We need the fixed part of a vacuum regulator that lets room air into a pump. Datum: the top of its sealing ring (17 × 21 × 1.5 mm), up positive.
- Port: G3/8, through a roof whose sloping underside is at −13.2 to −13.7. The valve must open below it.
- Poppet: pulled up from below by a 4 mm stem on the axis; rubber facing 12.8 mm outside, 1 mm thick, top face at −13.5 when shut.
- Adjusting sleeve: M12 × 1, its head resting at 26 when home. Its 8 mm shank carries a stop ring, top at 10.5, which must be stopped after 3.5 mm of rise.
- Knob: turns with the sleeve, 17.7 mm bore, rubbing on a 15 × 1.5 mm O-ring at 22.5. Its open end is at 7.5 when home; the bore widens to 19.9 mm there to let the air in.
- Baffle ring: 17.1 mm bore, 1.2 mm thick, snaps on at 5.

It passes 2.2 litres of air a second, and the spring pulls with up to 14 N. We use 10,000 a year, at up to 105 °C.

Nearly every feature is round and on one axis, so the body is turned from both ends. Free-cutting brass gives clean threads and a smooth valve seat, and doesn't rust in room air.

The nose ends at −13.5, about level with the roof's underside, so the poppet opens into free space. Its flat end, with an 11 mm bore, is the seat.

A web from 14 to 15.5 has an 8.2 mm hole: the sleeve's shank passes, but the stop ring meets it after 3.5 mm.

Four 4 mm holes at 9.5 admit the air. Together they have 50 mm², so 2.2 litres a second flows at 44 m/s.

The 17 mm neck has a groove for the O-ring. The wall there is 1.5 mm to the M12 thread, enough for 14 N. A ramped bead of 17.7 mm lets the baffle ring snap down onto a 19 mm hexagon, which is milled for the spanner.

The part in CadQuery (millimetres):

```python
"""Regulator body."""

import math

import cadquery as cq

G38 = 16.662
HEX_AF = 19
HEX_D = 20.5
HEX_H = 5
NOSE_L, NECK_D, NECK_TOP, SEAT_D, AIR_HOLE_D, AIR_HOLE_Z = 13.5, 17, 26, 11, 4, 9.5
PILOT_D, PILOT_L = 16.9, 1.2  # centres the sealing ring
BAFFLE_GROOVE = 1.3
BEAD_D = 17.7
BEAD_Z = (6.6, 7.4)
BRAKE_D = 15
BRAKE_Z = 21.5
BRAKE_GROOVE = 2
ADJUST_D = 12
ADJUST_DEPTH = 9
WEB_Z = (14, 15.5)
WEB_HOLE = 8.2
NOSE_RELIEF = (14.6, 2.15)


def hexagon(across, z, height):
    r = across / 2 / math.cos(math.radians(30))
    corners = [(r * math.cos(math.radians(a)), r * math.sin(math.radians(a))) for a in range(0, 360, 60)]
    return cq.Workplane("XY", origin=(0, 0, z)).polyline(corners).close().extrude(height)


def make_ring(outside, bore, height, z=0):
    return cq.Workplane("XY", origin=(0, 0, z)).circle(outside / 2).circle(bore / 2).extrude(height)


def neck_profile():
    return [(NECK_D / 2 - 0.5, NECK_TOP), (NECK_D / 2, NECK_TOP - 1), (NECK_D / 2, BEAD_Z[1]), (BEAD_D / 2, BEAD_Z[0]), (BEAD_D / 2, HEX_H),
            (HEX_D / 2 - 1, HEX_H), (HEX_D / 2, HEX_H - 0.6)]


body = (
    cq.Workplane("XZ")
    .polyline([(0, NECK_TOP), *neck_profile(), (HEX_D / 2, 0), (PILOT_D / 2, 0), (PILOT_D / 2, -PILOT_L), (G38 / 2, -PILOT_L),
               (G38 / 2, 1 - NOSE_L), (G38 / 2 - 1, -NOSE_L), (0, -NOSE_L)])
    .close()
    .revolve(360, (0, 0, 0), (0, 1, 0))
    .intersect(hexagon(HEX_AF, -NOSE_L, NOSE_L + NECK_TOP))
)

for d, width, z in ((BRAKE_D, BRAKE_GROOVE, BRAKE_Z), (NECK_D, BAFFLE_GROOVE, HEX_H), (*NOSE_RELIEF, -PILOT_L - NOSE_RELIEF[1])):
    body = body.cut(make_ring(HEX_D, d, width, z))

for d, top, floor in ((ADJUST_D, NECK_TOP, NECK_TOP - ADJUST_DEPTH), (SEAT_D, NECK_TOP, WEB_Z[1]), (WEB_HOLE, *WEB_Z[::-1]), (SEAT_D, WEB_Z[0], -NOSE_L)):
    body = body.cut(cq.Workplane("XY", origin=(0, 0, floor)).circle(d / 2).extrude(top - floor))

for plane in ("XZ", "YZ"):
    body = body.cut(cq.Workplane(plane, origin=(0, 0, AIR_HOLE_Z)).circle(AIR_HOLE_D / 2).extrude(NECK_D, both=True))

result = body
```
